In a ball transfer unit, 4.76 mm support balls return loose round the side of a 38.1 mm load ball. A part is needed to shut them in and to carry the wiper ring above. Zero is the top of the race's rounded crown, a circle of 54 mm diameter that the part rests on.

- Load ball centre at +4.44 mm. The ball can lift 1.6 mm and must not rub.
- The return path may be only one support ball wide, or balls collect there and leave the race short.
- Wiper ring: 37.3 mm bore, 45.5 mm outside, underside at +7.5 mm, pressed down lightly.
- Cover: its inner shoulder is a 12.5 mm radius, centred 18.8 mm from the axis at −1.5 mm. Nothing else holds or centres the part.
- Loads are light: returning balls and the squeezed ring. Oily, some grit.

Yearly need: 100,000.

The loads are small, so 0.8 mm DC01 is enough. It is drawn, flared, pierced, trimmed and zinc plated.

The gallery wall is 49 mm inside at the top and 49.5 mm at the foot. That leaves about 5.5 mm beside the load ball: 0.8 mm of play for one support ball, and far too little for two abreast.

The top turns inward as a flat shelf for the wiper ring. Its bore is 39 mm, so even when the ball lifts and its widest part comes nearly level, 0.45 mm remains all round.

The foot rests on the crown, then flares up at 45 degrees to a 61 mm rim. The rim's upper edge touches the cover's shoulder 2.9 mm above the crown, so closing the cover both centres the part and holds it down, with no fastener. At 45 degrees the rim can still be trimmed along the press stroke.

The part in CadQuery (millimetres):

```python
"""Retainer."""

from math import atan, cos, radians, sin, sqrt, tan
import cadquery as cq

HEIGHT = 58.7
BALL_D = 38.1
BALL_Z = HEIGHT - BALL_D / 2
SMALL_D = 4.76  # 3/16 in support balls
LEDGE_Z = 13.5  # underside of the race's flange, above the unit's mounting face
RACE_T = 2
RACE_R = BALL_D / 2 + SMALL_D
RACE_ANGLE = 45  # spherical to here: the zone that carries the load
RELIEF_R, RELIEF_ANGLE = 28, 69  # above it the bowl opens, so that the balls run free and return round the side
SKIRT_D = 62.2  # centres the cover
RELIEF_CENTRE = cq.Vector(0, BALL_Z) + cq.Vector(-sin(radians(RACE_ANGLE)), cos(radians(RACE_ANGLE))) * (RELIEF_R - RACE_R)
CROWN_R = (SKIRT_D / 2 - RELIEF_CENTRE.x - RELIEF_R * sin(radians(RELIEF_ANGLE))) / (1 + sin(radians(RELIEF_ANGLE)))
CROWN_Z = RELIEF_CENTRE.y - (RELIEF_R + CROWN_R) * cos(radians(RELIEF_ANGLE)) + CROWN_R
COVER_T = 1.5
COVER_D = 65.9
COVER_TOP_Z = 47.7
COVER_DRAFT = 0.5
SHOULDER_R = 14
COVER_Z = LEDGE_Z + RACE_T
SEAL_T = 4
SEAL_SQUEEZE = 0.5  # at the opening, and more under the shoulder
SEAL_Z = COVER_TOP_Z - COVER_T - SEAL_T + SEAL_SQUEEZE
RETAINER_T = 0.8
RETAINER_OD, RETAINER_ID = 61, 39
GALLERY_TOP_D, GALLERY_FOOT_D = 49, 49.5  # one ball wide, so that the returning balls keep the race filled
RETAINER_R = 1.6


def rim_height():
    """Height at which the trimmed rim meets the inside of the cover's shoulder."""
    radius = SHOULDER_R - COVER_T
    z = COVER_TOP_Z - COVER_T - radius
    x = COVER_D / 2 - COVER_T - (z - COVER_Z) * tan(radians(COVER_DRAFT)) - radius / cos(radians(COVER_DRAFT))
    return z - CROWN_Z + sqrt(radius**2 - (RETAINER_OD / 2 - x)**2)


def retainer_section():
    """Shelf for the felt, gallery wall, foot, and a rim that flares at 45 degrees to meet the cover's shoulder where it is trimmed."""
    top = SEAL_Z - CROWN_Z - RETAINER_T
    rim = rim_height()
    foot = RETAINER_OD / 2 - rim + RETAINER_T * sqrt(2)
    slope = atan((GALLERY_FOOT_D - GALLERY_TOP_D) / 2 / top)
    wall = RETAINER_T * (1 / cos(slope) - tan(slope))
    return [
        # underside, outward
        (RETAINER_ID / 2, top),
        (GALLERY_TOP_D / 2, top),
        (GALLERY_FOOT_D / 2, 0),
        (foot, 0),
        (RETAINER_OD / 2, RETAINER_OD / 2 - foot),
        # upper side, inward
        (RETAINER_OD / 2, rim),
        (RETAINER_OD / 2 - rim + RETAINER_T, RETAINER_T),
        (GALLERY_FOOT_D / 2 + wall, RETAINER_T),
        (GALLERY_TOP_D / 2 + wall, top + RETAINER_T),
        (RETAINER_ID / 2, top + RETAINER_T),
    ]


SHELF_Z = SEAL_Z - CROWN_Z  # top of the shelf


def is_outer_bend(edge):
    """Both lower edges of the foot, and the upper edge of the gallery wall."""
    z = edge.Center().z
    return abs(z) < 0.01 or (abs(z - SHELF_Z) < 0.01 and edge.radius() > RETAINER_ID / 2 + 1)


def is_inner_bend(edge):
    """Both upper edges of the foot, and the edge under the shelf."""
    z = edge.Center().z
    return abs(z - RETAINER_T) < 0.01 or (
        abs(z - SHELF_Z + RETAINER_T) < 0.01 and edge.radius() > RETAINER_ID / 2 + 1
    )


retainer = (
    cq.Workplane("XZ")
    .polyline(retainer_section())
    .close()
    .revolve(360, (0, 0, 0), (0, 1, 0))
    .edges("%CIRCLE")
    .filter(is_outer_bend)
    .fillet(RETAINER_R + RETAINER_T)
    .edges("%CIRCLE")
    .filter(is_inner_bend)
    .fillet(RETAINER_R)
)

result = retainer
```
